The fingers of an artificial hand are glass-filled nylon and hinge on metal knuckles. The nylon's two cheeks straddle the knuckle, and a steel pin goes through all three. This part sits in each cheek, between nylon and pin.

Measured from the finger's middle plane:
- The knuckle's side is at 4 mm, the cheek's inner face at 4.25 mm.
- The cheek has a reamed 5.5 mm hole, open to the outside.
- The pin is 3.46 mm in diameter and turns with the finger. Its 5 mm head, or the screw at its other end, must bear at 6.8 mm.
- A push on the fingertip loads each cheek with roughly 900 N for a moment.
- The finger swings through 90 degrees, thousands of times a year, with sweat and dust about.
- 1,200 pieces a year, two to a finger.

Nylon creeps under a small hard pin, so the load needs a wider seat. On the bare pin the pressure would be 900 / (3.46 x 2.55) = 102 MPa. A bush that fills the 5.5 mm hole brings it down to 900 / (5.5 x 2.4) = 68 MPa; its taper takes up the innermost 0.15 mm of the cheek.

It is turned from 303 stainless, which stands sweat fairly well and cuts freely, and its 3.5 mm bore is reamed in the same chucking. The outside is 5.55 mm, so 0.05 mm of interference holds it in the nylon. The end that goes in first has a small taper.

The length is 2.7 mm. From the head's seat at 6.8 mm it reaches in to 4.1 mm, which is 0.15 mm past the cheek. The finger is therefore guided sideways by metal on the knuckle, with 0.1 mm of play, and the nylon doesn't rub. The outer end gives the pin's head a metal seat.

The model, in CadQuery:

```python
"""Pivot bush. Spreads the pivot's load in the nylon cheek.

z = 0 is the outer end, 6.8 mm from the finger's middle plane; z runs inward, toward that plane.
"""

import cadquery as cq

KNUCKLE_W = 8
PIVOT_D = 3.5
PIVOT_SEAT = 6.8
PIVOT_BUSH_D, PIVOT_BUSH_LENGTH = 5.5, PIVOT_SEAT - KNUCKLE_W / 2 - 0.1

r, bore, end = PIVOT_BUSH_D / 2 + 0.025, PIVOT_D / 2, PIVOT_BUSH_LENGTH
bush = (
    cq.Workplane("XZ")
    .polyline([(bore, 0), (r, 0), (r, end - 0.3), (r - 0.2, end), (bore, end)])
    .close()
    .revolve(360, (0, 0), (0, 1))
)

result = bush
```
